Inside a satellite's top deck, between skins 20 mm apart, something must carry a passenger's launch load out to four upright walls. One a year.

From the deck's centre, in mm:
- The passenger's adapter brings M6 screws 122 out along 90, 210 and 330 degrees, 20 to each side. More come 95 out along 30, 150 and 270 degrees, 45 to each side.
- It presses with 4,170 N and overturns with 1,060 N m, in any direction.
- The walls stand at 0, 90, 180 and 270 degrees, 21 thick, from radius 219 outward. From above, each takes an M8 screw at 226.5 and M5 screws at 257 and 337.
- A 16 mm cable hole passes at radius 170, 90 degrees.
- The deck's edge bars begin 360 from the centre lines.
- Keep it light; honeycomb fills the rest.

The adapter's screws lie between radius 105 and 124, so a ring from 184 to 272 across catches all twelve with at least 9 mm of metal round each. From it four arms run out over the walls to radius 350, and take the M8 and M5 screws.

It is routed from 20 mm 6061-T6 plate in one set-up, flush with the core, so both skins bond to it.

In the worst direction one arm carries 1,060/0.453 + 4,170/4 = 3.4 kN over at most 132 mm from the adapter's screws to the M8 screw. Held at both ends, that is about 220 N m. An arm 24 wide all along would have little left beside the 9 mm hole, so it tapers from 72 at the ring's bore to 24 at radius 257. It is then 33 wide at the hole and sees about 140 MPa, against 240 yield. The cable hole falls where the arm is still 49 wide. Fillets of 20 ease the corners.

The part in OpenSCAD (millimetres):

```openscad
// Top deck frame. Bonded in the top deck: the companion's adapter is screwed to its ring, and its arms take the launch loads to the shear walls.

$fn = 96;

CLEAR_5 = 5.5;  // ISO 273 medium
CLEAR_8 = 9;
CORE = 20;
BAR = 15;
WALL_R = 219;  // inner edge of the shear walls
WALL_END_SCREWS = [257, 337];
FEED_HOLE = 16;
TIE_R = WALL_R + BAR / 2;
FRAME_ARM_W = 24;
FRAME_ARM_R = 350;
TOP_FRAME_BORE = 184;
TOP_FRAME_D = 272;
TOP_FRAME_ROOT = 72;  // its arms taper from this width
TOP_FRAME_FILLET = 20;
ADAPTER_R = 170;
ADAPTER_SCREWS = [122, 20];
ADAPTER_SIDE_SCREWS = [95, 45];

module arm() {
    hull() {
        circle(d = FRAME_ARM_W);
        translate([FRAME_ARM_R - FRAME_ARM_W / 2, 0]) circle(d = FRAME_ARM_W);
    }
    polygon([
        [TOP_FRAME_BORE / 2, -TOP_FRAME_ROOT / 2],
        [WALL_END_SCREWS[0], -FRAME_ARM_W / 2],
        [WALL_END_SCREWS[0], FRAME_ARM_W / 2],
        [TOP_FRAME_BORE / 2, TOP_FRAME_ROOT / 2]
    ]);
}

module top_frame_outline() {
    difference() {
        // fillets where the arms meet the ring and where their taper ends
        offset(r = -TOP_FRAME_FILLET) offset(delta = TOP_FRAME_FILLET) {
            circle(d = TOP_FRAME_D, $fn = 360);
            for (a = [0:90:270]) rotate(a) arm();
        }
        circle(d = TOP_FRAME_BORE, $fn = 360);
    }
}

module adapter_holes() {
    for (a = [90, 210, 330], s = [-1, 1]) {
        rotate(a) translate([ADAPTER_SCREWS[0], s * ADAPTER_SCREWS[1]]) circle(d = 6);
        rotate(a + 60) translate([ADAPTER_SIDE_SCREWS[0], s * ADAPTER_SIDE_SCREWS[1]]) circle(d = 6);
    }
}

module wall_holes() {
    for (a = [0:90:270]) rotate(a) {
        translate([TIE_R, 0]) circle(d = CLEAR_8);
        for (r = WALL_END_SCREWS) translate([r, 0]) circle(d = CLEAR_5);
    }
}

linear_extrude(height = CORE)
    difference() {
        top_frame_outline();
        adapter_holes();
        wall_holes();
        translate([0, ADAPTER_R]) circle(d = FEED_HOLE);
    }
```
